- Lever between cams, closing spring and toggle of a circuit breaker. Cams swing it 31° to charge the spring; released, it strikes the toggle straight and closes the contacts.
- Datum: its pivot, spring discharged; first figure rearward, second upward.
- Pivot shaft: pressed in, its seat Ø14.04.
- Cam rollers on a Ø8 pin at (-13, -44); spring rollers on a Ø8 pin at (4, -62). Each pin has a roller on both sides of the lever, with 8.6 mm between them.
- Indicator pin, Ø8 dowel, at (-8, 36).
- Toggle's knee roller, Ø16: driven rearward, with the push 78 mm from the pivot at first and 68 mm at the end. With the breaker open it rests on top of the lever, its centre 88 mm from the pivot at 91° from rearward. It must get there after any trip without turning the lever.
- Spring: 1.7 kN charged, 51 mm below the pivot, or 87 N·m.
- 3,000 operations; 2,000 a year.

A single plate with three jobs: the cams push its lower end, the spring pushes back beside them, and the upper end does the striking. Keeping cam and spring pins close together spares the pivot. Charged, the spring's 1.7 kN meets about 2 kN from the cams, and only the difference reaches the shaft.

The top is an arc of 80 mm radius about the pivot. Whatever the knee roller presses on it points at the pivot and can't turn the lever, so the breaker opens freely over a discharged lever.

The rear flank hits the knee at about 78 mm: 87/0.078 = 1.1 kN before impact. The weakest section, across the pivot's bore, then sees the whole 87 N·m, about 95 MPa at its edges and half that at the bore. The pressed-in shaft, 0.04 mm oversize, already stretches the bore's wall by about 375 MPa and presses on it with 225 MPa. With the bending, that loads the wall like a plain pull of some 570 MPa, where the core yields at about 600 MPa. That leaves next to no room for the blow. The bore, drawn Ø14, must be ground to Ø14.02: half the press still holds the shaft with some 4 kN, and brings the wall down to about 310 MPa. The blow's peak has to be tested with the shaft in place.

The flank and the arc are rolled on and struck at every closing, so the lever is 16MnCr5, case hardened over a tough core. It is laser cut from 8 mm plate, which leaves the rollers 0.3 mm a side. The bores are ground after hardening.

CAD program (CadQuery, mm):

```python
"""Storage lever."""

import math
import cadquery as cq

ORIGIN = (0, 0)
LEVER_T = 8
PIN_D = 8
DOWEL_SEAT = 7.98
LEVER_ROLLER, LEVER_EYE, LEVER_FLAG_PIN, NOSE_R = (-13, -44), (4, -62), (-8, 36), 80
PIVOT_SEAT = 14


def polar(about, radius, angle):
    return about[0] + radius * math.cos(math.radians(angle)), about[1] + radius * math.sin(math.radians(angle))


def bearing(start, end):
    return math.degrees(math.atan2(end[1] - start[1], end[0] - start[0]))


def lobes(*circles):
    """The outline drawn tight round circles (centre, radius), listed anticlockwise."""
    tangents = []
    for (a, ra), (b, rb) in zip(circles, circles[1:] + circles[:1]):
        tangents.append(bearing(a, b) - math.degrees(math.acos((ra - rb) / math.dist(a, b))))
    sketch = cq.Workplane("YZ").moveTo(*polar(*circles[0], tangents[-1]))
    for i, (centre, radius) in enumerate(circles):
        start, end = tangents[i - 1], tangents[i]
        sweep = (end - start) % 360
        sketch = sketch.threePointArc(polar(centre, radius, start + sweep / 2), polar(centre, radius, end))
        if i < len(circles) - 1:
            sketch = sketch.lineTo(*polar(*circles[i + 1], end))
    return sketch.close()


def make_storage_lever():
    lower = lobes((LEVER_ROLLER, 9), (LEVER_EYE, 8.5), (ORIGIN, 14)).extrude(LEVER_T / 2, both=True)

    bend = polar(ORIGIN, 50, 74)
    upper = (
        cq.Workplane("YZ")
        .polyline([(-13, 0), (13, 0), (10, 30), bend, polar(ORIGIN, 90, 79), polar(ORIGIN, 90, 94),
                   (-8, 50), (-17, 36)])
        .close()
        .extrude(LEVER_T / 2, both=True)
    )
    for corner, radius in [((10, 30), 20), (bend, 20), ((-8, 50), 20), ((-17, 36), 7)]:
        upper = upper.edges("|X").edges(cq.selectors.NearestToPointSelector((0, *corner))).fillet(radius)

    nose = cq.Workplane("YZ").circle(NOSE_R).extrude(LEVER_T / 2, both=True)
    bores = (
        cq.Workplane("YZ")
        .circle(PIVOT_SEAT / 2)
        .pushPoints([LEVER_ROLLER, LEVER_EYE])
        .circle(PIN_D / 2)
        .pushPoints([LEVER_FLAG_PIN])
        .circle(DOWEL_SEAT / 2)
        .extrude(LEVER_T / 2, both=True)
    )
    return lower.union(upper).intersect(nose).cut(bores)


result = make_storage_lever()
```
